Design the head of a toy gecko that flops from side to side as the toy drives. Datum: the neck post's axis, with heights from the wall. The post is 6.1 mm across, and the head hangs on it between the leg hub's top at 18 mm and the shell's underside at 21.9 mm. Above that the shell fills a radius of 8.1 mm, and below 18 mm the hub fills 9.1 mm. Two lugs on the hub, 6.2 to 8.2 mm from the axis and up to 19.8 mm high, should catch the head after 11 degrees either way. On the right, the end of the rod that swings the legs comes within 6.2 mm of the axis, between 18.3 and 20.3 mm; its pin on the hub, 8.5 mm out, reaches 21.3 mm. Two round lenses, 10.06 mm across with 11.3 mm flanges, sit 40.5 mm forward and 11.6 mm to each side, flange tops at 25.4 mm. A flat cover, 1.1 mm thick, closes the underside at 17.1 mm, on two 1.7 x 5 tapping screws 24 mm forward and 13 mm to each side. Two 0.6 mm leads run from the eyes past the post into the body. Lifted by its head, the 80 g toy puts about 50 N mm on the neck. Volume is 200,000 a year.

The neck sets the design, since only 3.9 mm of height is free there. I put a flat eye 12 mm across and 3.5 mm thick on the post, with 0.2 mm above and below and a 6.5 mm bore. That leaves 0.2 mm to the rod's end and to the lugs, no more than the eye's play on the post, so it may brush against them. A 3.4 mm tab behind it plays between the lugs.

The leads pass the post in a groove in the eye's upper face, 0.7 mm wide and 0.75 mm deep, one on each side, so they stay out of the bearing. Even if I take the groove's depth off the whole section, 50 N mm gives 50 / (5.5 × 2.75² / 6) = 7 MPa, low for ABS.

ABS also holds the pressed lenses and the cover's screws, and injection moulding gives crests, brows and lids at no extra cost. The skin is about 1 to 1.5 mm thick, up to 2 mm at the lip, and open below. Four ribs inside the back wall tie the arm to it. The lenses go in from below against seats in 10 mm holes, so the lids hide their flanges.

CAD program (CadQuery, mm):

```python
"""Head."""

import math
import cadquery as cq

WALL = 1
RIB = 1
DRAFT, BOSS_DRAFT = 0.7, 1
GAP = 0.2  # between mouldings that pass each other
SMALL_PILOT = 1.35
SMALL_BOSS = 3.6
SEAM_Z = 11
HUB_Z = 18
RING_Z, RING_T = HUB_Z + GAP, 3.5
POST_ROOT_D = 6
RING_D, RING_BORE = 12, POST_ROOT_D + 0.5  # the eye on the neck post
ARM = [(0, 5), (5, 5), (9, 7)]  # from an eye: distance and half width
STOP_TAB, STOP_R = 3.4, 8.2  # the tab behind an eye: its width and reach
HEAD_RIM_Z = 13
CHEEK = [(-61, 0), (-59, 6.5), (-52, 13.5), (-41, 20.5), (-29, 23.5), (-18.5, 23), (-12, 17.5), (-10.1, 8.5), (-9.8, 0)]
CHEEK_OUT = [(12, 1.005), (16.5, 0.975), (20.5, 0.89), (23.3, 0.7), (24.6, 0.4)]  # z, share of the outline
CHEEK_IN = [(11.5, 0.955), (16.2, 0.926), (19.8, 0.848), (22.3, 0.675), (23.5, 0.39)]
CHEEK_X = -31
CASQUE_ROWS = [(-55, 3.5, 18.8, 20.2), (-50, 7, 22, 25), (-42, 12, 23.5, 28.5), (-34, 18, 23.2, 32), (-27, 19.8, 24, 34.5),
               (-20, 17.4, 26.5, 36), (-14, 12.4, 29.5, 36.5), (-8, 6.5, 32, 36)]  # x, y and z of the edge, the crown's z
CASQUE_END = [(-8.7, 17), (-9.6, 40)]
CRESTS = [[(-52, 1.6, 21.5, 24), (-48, 2, 24, 27.4), (-43, 1.8, 26, 29)],
          [(-39, 1.8, 27, 30.6), (-33, 2.8, 29.5, 35), (-26, 2.8, 32, 37.6), (-18, 2.4, 33.5, 38.4), (-10.5, 1.8, 33.5, 37.6)]]
EYE, EYE_D, EYE_SEAT_Z = (-40.5, 11.6), 10, 25.4
LID_OUT = [(7.9, 15), (7.7, 22), (7.3, 24.8), (6.4, 26.1), (5.6, 26.5)]
LID_IN = [(6.85, 14), (6.6, 22), (6.2, 24.4), (5.75, EYE_SEAT_Z)]
NOSTRIL, NOSTRIL_R, NOSTRIL_PIT = (-54, 5, 20.6), 2.2, 1.4
BROW, BROW_W, BROW_H = (8.8, -135, -20), 1.2, 0.7  # an arc about each eye: radius, from, to
CREST_TOOTH = (-22, 38)
LIP = [(12, 1.02), (16.2, 0.994)]  # the lower lip stands out from the cheek
JAW_Z = 17.1
JAW_T = 1.1
JAW_SCREWS = [(-24, 13), (-24, -13)]
NECK_RIBS = (-4.5, -1.55, 1.55, 4.5)  # they carry the arm
GROOVE_R, GROOVE_W, GROOVE_Z = 4.6, 0.7, RING_Z + RING_T - 0.75  # one of the eyes' leads passes each side of the post


def lean(height, degrees=DRAFT):
    return height * math.tan(math.radians(degrees))


def both_sides(half):
    """A whole outline from the half of it that has y >= 0."""
    return [*half, *((x, -y) for x, y in reversed(half) if y)]


def inset(points, by):
    """A closed outline, with every side moved inward."""
    area = sum(a[0] * b[1] - a[1] * b[0] for a, b in zip(points, [*points[1:], points[0]]))
    moved = []
    for k, here in enumerate(points):
        before = (cq.Vector(here) - cq.Vector(points[k - 1])).normalized()
        after = (cq.Vector(points[(k + 1) % len(points)]) - cq.Vector(here)).normalized()
        shift = (before + after) * (by * math.copysign(1, area) / (1 + before.dot(after)))
        moved.append((here[0] - shift.y, here[1] + shift.x))
    return moved


def row_at(rows, x):
    """The row at x, on curves that pass through the given rows and never overshoot them."""
    rates = [[(v - u) / (b[0] - a[0]) for u, v in zip(a, b)] for a, b in zip(rows, rows[1:])]
    slopes = [rates[0], *([2 * p * q / (p + q) if p * q > 0 else 0 for p, q in zip(a, b)] for a, b in zip(rates, rates[1:])), rates[-1]]
    k = min(max(sum(row[0] <= x for row in rows) - 1, 0), len(rows) - 2)
    step = rows[k + 1][0] - rows[k][0]
    t = (x - rows[k][0]) / step
    return [(1 + 2 * t) * (1 - t) ** 2 * a + t * (1 - t) ** 2 * step * p + t * t * (3 - 2 * t) * b + t * t * (t - 1) * step * q
            for a, b, p, q in zip(rows[k], rows[k + 1], slopes[k], slopes[k + 1])]


def hull(rows, section, count, wall=0, span=None):
    """A creased body along x. section gives the corners (y, z) of a row's right half, from the foot up; wall moves the skin inward."""
    start, end = span or (rows[0][0], rows[-1][0])
    wires = []
    for k in range(count):
        x = start + (end - start) * k / (count - 1)
        row = row_at(rows, x)
        steep = math.hypot(1, row_at(rows, x + 0.5)[1] - row_at(rows, x - 0.5)[1])
        half = section(row)
        corners = inset([*half, *((-y, z) for y, z in reversed(half) if y)], wall * steep)
        wires.append(cq.Wire.makePolygon([cq.Vector(x, y, z) for y, z in corners], close=True))
    return cq.Workplane(obj=cq.Solid.makeLoft(wires))


def cushion(contours):
    """A smooth body through closed contours (z, points), one above the other."""
    wires = []
    for z, points in contours:
        edge = cq.Edge.makeSpline([cq.Vector(x, y, z) for x, y in points], periodic=True, parameters=list(range(len(points) + 1)))
        wires.append(cq.Wire.assembleEdges([edge]))
    return cq.Workplane(obj=cq.Solid.makeLoft(wires))


def spun(profile, at=(0, 0)):
    """A round body about an upright axis, from its outline (r, z)."""
    return (
        cq.Workplane("XZ")
        .polyline([(0, profile[0][1]), *profile, (0, profile[-1][1])])
        .close()
        .revolve(360, (0, 0, 0), (0, 1, 0))
        .translate((*at, 0))
    )


def post(at, d, tip, root):
    """A drafted boss or core pin, d across at its tip."""
    return spun([(d / 2, tip), (d / 2 + lean(abs(root - tip), BOSS_DRAFT), root)], at)


def block(x0, x1, y0, y1, tip, root):
    """A drafted rib, pad or pocket with these sizes at its tip."""
    wires = [
        cq.Wire.makePolygon([cq.Vector(x, y, z) for x, y in inset([(x0, y0), (x1, y0), (x1, y1), (x0, y1)], by)], close=True)
        for z, by in ((tip, 0), (root, -lean(abs(root - tip))))
    ]
    return cq.Workplane(obj=cq.Solid.makeLoft(wires, True))


def rib(a, b, tip, root, thick=RIB):
    heading = math.degrees(math.atan2(b[1] - a[1], b[0] - a[0]))
    return (
        block(0, math.dist(a, b), -thick / 2, thick / 2, tip, root)
        .rotate((0, 0, 0), (0, 0, 1), heading)
        .translate((*a, 0))
    )


def prism(points, plane, start, end):
    return cq.Workplane(plane).workplane(offset=start).polyline(points).close().extrude(end - start)


def fin_section(row):
    _, half, foot, top = row
    return [(half, foot), (0.55, top)]


def tooth(x, z):
    """The notch behind a plate of the crest."""
    return prism([(x, z + 1), (x + 0.3, z - 0.7), (x + 9, z + 1)], "XZ", -3, 3)


def ring_arm(length):
    """The eye that hangs on a post, its arm along x, and its tab."""
    outline = both_sides([(-x, y) for x, y in [*ARM, (length, ARM[-1][1])]])
    plan = (
        cq.Sketch()
        .circle(RING_D / 2)
        .polygon([*outline, outline[0]])
        .push([(STOP_R / 2, 0)])
        .rect(STOP_R, STOP_TAB)
        .reset()
        .clean()
    )
    bore = spun([(RING_BORE / 2, RING_Z - 0.1), (RING_BORE / 2 + lean(RING_T), RING_Z + RING_T - 0.3), (RING_BORE / 2 + 0.38, RING_Z + RING_T + 0.05)])
    return cq.Workplane("XY", origin=(0, 0, RING_Z)).placeSketch(plan).extrude(RING_T, taper=DRAFT).cut(bore)


def arm_notch(start, end, half):
    """The opening under an arm."""
    return prism([(-half - 1.5, 8), (-half, RING_Z), (half, RING_Z), (half + 1.5, 8)], "YZ", start, end)


def cheek_outline(share):
    return [(CHEEK_X + (x - CHEEK_X) * share, y * share) for x, y in both_sides(CHEEK)]


def casque_section(row):
    _, edge_y, edge_z, crown = row
    return [(edge_y + lean(edge_z - SEAM_Z, 3), SEAM_Z), (edge_y, edge_z), (edge_y * 0.45, edge_z + (crown - edge_z) * 0.62), (0, crown)]


def behind_casque(wall=0):
    (x0, z0), (x1, z1) = CASQUE_END
    return prism([(x0 - wall, z0), (x1 - wall, z1), (0, z1), (0, 0), (x0 - wall + lean(z0, 2), 0)], "XZ", -30, 30)


def eye_wire_notch():
    """The leads leave the head through its arm, under the back wall"""
    return block(-11, -8.2, -0.8, 0.8, GROOVE_Z + 1.4, RING_Z - 1)


def eye_wire_groove():
    """In the arm's upper face, round the post, and out along the tab"""
    plan = cq.Workplane("XY", origin=(0, 0, GROOVE_Z))
    return (
        plan.circle(GROOVE_R + GROOVE_W / 2)
        .extrude(1)
        .union(plan.rect(2 * (STOP_R + GAP), 2 * GROOVE_W).extrude(1))
        .edges("|Z")
        .filter(lambda e: abs(e.Center().x) < RING_D / 2)
        .fillet(1.7)
        .cut(plan.circle(GROOVE_R - GROOVE_W / 2).extrude(1))
    )


def brows():
    radius, start, end = BROW
    middle = (start + end) / 2
    outer, inner = radius + BROW_W / 2, radius - BROW_W / 2

    def polar(r, degrees):
        return r * math.cos(math.radians(degrees)), r * math.sin(math.radians(degrees))

    return (
        cq.Workplane("XY", origin=(*EYE, 22))
        .moveTo(*polar(outer, start))
        .threePointArc(polar(outer, middle), polar(outer, end))
        .tangentArcPoint(polar(inner, end), relative=False)
        .threePointArc(polar(inner, middle), polar(inner, start))
        .tangentArcPoint(polar(outer, start), relative=False)
        .close()
        .extrude(14)
        .mirror("XZ", union=True)
        .intersect(hull(CASQUE_ROWS, casque_section, 8, -BROW_H, (-50, -28)))
    )


eyes = [(EYE[0], side * EYE[1]) for side in (1, -1)]

room = (
    hull(CASQUE_ROWS, casque_section, 14, WALL, (-49, CASQUE_ROWS[-1][0]))
    .cut(behind_casque(WALL))
    .union(cushion([(z, cheek_outline(share)) for z, share in CHEEK_IN]))
)
for at in eyes:
    room = room.union(spun(LID_IN, at))
for at in JAW_SCREWS:
    room = room.cut(post(at, SMALL_BOSS, JAW_Z + JAW_T, 34))
for y in NECK_RIBS:
    room = room.cut(rib((-9, y), (-16, y), RING_Z + 0.1, 40, 1.2))
for at in eyes:
    room = room.cut(post(at, EYE_D + 2.4, EYE_SEAT_Z, 36))

head = (
    hull(CASQUE_ROWS, casque_section, 14)
    .cut(behind_casque())
    .union(cushion([(z, cheek_outline(share)) for z, share in CHEEK_OUT]))
    .union(cushion([(z, cheek_outline(share)) for z, share in LIP]))
)
for at in eyes:
    head = head.union(spun(LID_OUT, at))
head = head.union(brows())
for rows in CRESTS:
    head = head.union(hull(rows, fin_section, 8))
head = head.cut(tooth(*CREST_TOOTH))
for side in (1, -1):
    head = head.union(cq.Workplane("XY").sphere(NOSTRIL_R).translate((NOSTRIL[0], side * NOSTRIL[1], NOSTRIL[2])))
for side in (1, -1):
    head = head.cut(post((NOSTRIL[0] - 0.4, side * NOSTRIL[1]), NOSTRIL_PIT, NOSTRIL[2] + 1, 26))
head = (
    head.cut(cq.Workplane("XY", origin=(0, 0, HEAD_RIM_Z)).rect(200, 200).extrude(-20))
    .cut(room)
    .union(ring_arm(9.4))
    .cut(arm_notch(-13, -5, 7.4))
    .cut(eye_wire_notch())
    .cut(eye_wire_groove())
)
for at in eyes:
    head = head.cut(spun([(EYE_D / 2, EYE_SEAT_Z - 1), (EYE_D / 2, EYE_SEAT_Z + 1.4), (EYE_D / 2 + 0.25, 34)], at))
for at in JAW_SCREWS:
    head = head.cut(spun([(SMALL_PILOT / 2, JAW_Z), (SMALL_PILOT / 2, JAW_Z + 6)], at))

result = head
```
